Both stages of a planetary gearhead run inside this fixed ring, which is also the middle of the housing, 60 mm across like the parts at its ends. From the motor-side face, the first three planets lie at 2.7 to 9.7 mm and the second three at 15.1 to 22.1 mm; the front housing starts at 28 mm. All planets have 19 teeth of module 0.7, 20°, on a 12.6 mm radius round 17-tooth suns. Each neighbour enters the ring with a 44.96 mm spigot, 2 mm long, and a 0.5 mm thrust plate lies against the motor-side one. Four M3 tie screws on a 52 mm circle pass through. At peak each second-stage planet pushes with 146 N on the teeth. 900 rings go into a year's robots.

Suns of 17 and planets of 19 teeth call for 17 + 2 × 19 = 55 teeth in the ring. One row of teeth serves both stages, so it can be broached straight through in one pass, and the stages cannot be out of line with each other.

Contact stress against a planet is 475 × √(146 / (7 × 13.3) × 0.65) ≈ 480 MPa. Heat-treated 42CrMo4 bears that as it is, so the ring needs no hardening after cutting and keeps its shape.

Each end has a 45 mm register, 2.5 mm deep: 2 mm for the spigot and 0.5 mm for the thrust plate. Making both ends alike means that the ring fits either way round. The tie screws pass through 3.4 mm holes with 4.2 mm of steel between them and the tooth roots. The outside is zinc plated, since it is part of the gearhead's skin.

CAD program (CadQuery, mm):

```python
"""Ring gear."""

from math import acos, cos, degrees, pi, radians, sin, tan
import cadquery as cq

CLEAR = {2.5: 2.9, 3: 3.4, 4: 4.5, 5: 5.5}
LEAD = 0.5  # lead-in chamfer
GEAR_D = 60
RING_L = 28
MODULE = 0.7
SUN_TEETH = 17
PLANET_TEETH = 19
BACKLASH = 0.06
RING_TEETH = SUN_TEETH + 2 * PLANET_TEETH
RING_BORE = 37.4
REGISTER_D = 45
REGISTER_L = 2
THRUST_T = 0.5
TIE_PCD = 52


def polar(radius, angle):
    return radius * cos(radians(angle)), radius * sin(radians(angle))


def flank(teeth, radius, backlash):
    """Half the angle that a 20 degree involute tooth spans at a radius."""
    pitch, pressure = MODULE * teeth / 2, radians(20)
    there = acos(min(1, pitch * cos(pressure) / radius))
    return degrees((pi * MODULE / 2 - backlash) / (2 * pitch) + tan(pressure) - pressure - tan(there) + there)


def gear_outline(teeth, root, tip, backlash=BACKLASH):
    """A spur gear with one tooth on +x."""
    at_root, at_middle, at_tip = (flank(teeth, radius, backlash) for radius in (root, (root + tip) / 2, tip))
    outline = cq.Workplane("XY").moveTo(*polar(root, -at_root))
    for middle in (360 * i / teeth for i in range(teeth)):
        outline = (
            outline
            .threePointArc(polar((root + tip) / 2, middle - at_middle), polar(tip, middle - at_tip))
            .threePointArc(polar(tip, middle), polar(tip, middle + at_tip))
            .threePointArc(polar((root + tip) / 2, middle + at_middle), polar(root, middle + at_root))
            .threePointArc(polar(root, middle + 180 / teeth), polar(root, middle + 360 / teeth - at_root))
        )
    return outline.close()


RECESS = REGISTER_L + THRUST_T
RING_ROOT = MODULE * (RING_TEETH / 2 + 1.25)


def make_ring_gear():
    ring = (
        cq.Workplane("XY")
        .circle(GEAR_D / 2)
        .extrude(RING_L)
        .faces("<Z or >Z").edges().chamfer(LEAD)
        .faces(">Z").workplane().hole(RING_BORE)
        .cut(cq.Workplane("XY").circle(REGISTER_D / 2).extrude(RECESS))
        .cut(cq.Workplane("XY", origin=(0, 0, RING_L - RECESS)).circle(REGISTER_D / 2).extrude(RECESS))
        .faces("<Z or >Z").edges(cq.selectors.RadiusNthSelector(0)).chamfer(0.3)
    )
    teeth = gear_outline(RING_TEETH, RING_BORE / 2 - 0.1, RING_ROOT, -BACKLASH).extrude(RING_L)
    ties = cq.Workplane("XY").polarArray(TIE_PCD / 2, 0, 360, 4).circle(CLEAR[3] / 2).extrude(RING_L)
    return ring.cut(teeth).cut(ties)


result = make_ring_gear()
```
